- Supports the barrel of the small water cylinder that turns a toy arm. There is no pivot pin: the barrel has to rock in this piece.
- Barrel: 14 mm outside, axis level and 11.5 mm above the base. It yaws from 4.4° one way to 3.0° the other and doesn't tilt up or down.
- The barrel's flange, 12 mm in front, is held lengthwise by other pieces, which take the 20 N of the plunger. This piece holds the barrel sideways and in height.
- It stands across a box whose 3 mm sides are 23 mm high, with inner faces 26 mm apart, centred on the barrel.
- A 3 mm lid lies on top of the sides; the base is below.
- No glue, and a child fits it. 20,000 a year.

What matters here is the shape of the hole. A 14 mm barrel yawed by 4.4° in a 3 mm plate needs 14/cos 4.4° + 3 tan 4.4° = 14.3 mm of width. A close round hole of 14.2 mm would bind. I make it 14.6 mm wide and 14.2 mm high, so the barrel can yaw but stays level.

The piece is 3 mm plywood, and a laser cuts that slotted hole as easily as a round one. It is 26 mm wide, to fill the box, and 23 mm high. That leaves 4.4 mm of wood above and below the hole and 5.7 mm at each side.

An 8 mm tab on each side passes through the box side and stands 3 mm proud. A 10 mm tab on top enters the lid. Held on three edges, the wall needs no screw.

CAD program (build123d, mm):

```python
"""Swing box wall."""

from build123d import *

T = 3.0
TAB, SHORT_TAB = 10, 8
TAB_LEAD_IN = 0.5  # at the corners of each tab
BARREL_D = 14
BARREL_HOLE = BARREL_D + 0.2
RACK_H = 23
BOX_H = RACK_H
BOX_INNER = 13
BOX_AXIS_H, BOX_WALL_TAB_OUT = BOX_H / 2, 3  # the barrel's axis above the base, and how far the side tabs stand proud of the box
BOX_YAW_ROOM = 0.4
FROM_FOOT = (Align.CENTER, Align.MIN)


def tabs(places, length=TAB, reach=T, turn=0):
    """Tabs with a lead-in at each corner, which reach so far to both sides of their place."""
    x, y = length / 2, reach
    half = [(x - TAB_LEAD_IN, -y), (x, TAB_LEAD_IN - y), (x, y - TAB_LEAD_IN), (x - TAB_LEAD_IN, y)]
    with Locations(*places):
        Polygon(*half, *[(-u, -v) for u, v in half], rotation=turn, align=None)


with BuildPart() as wall:
    with BuildSketch():
        Rectangle(2 * BOX_INNER, BOX_H, align=FROM_FOOT)
        tabs([(0, BOX_H / 2)], SHORT_TAB, BOX_INNER + T + BOX_WALL_TAB_OUT, 90)
        tabs([(0, BOX_H)])
        with Locations((0, BOX_AXIS_H)):
            SlotOverall(BARREL_HOLE + BOX_YAW_ROOM, BARREL_HOLE, mode=Mode.SUBTRACT)
    extrude(amount=T)

result = wall.part
```
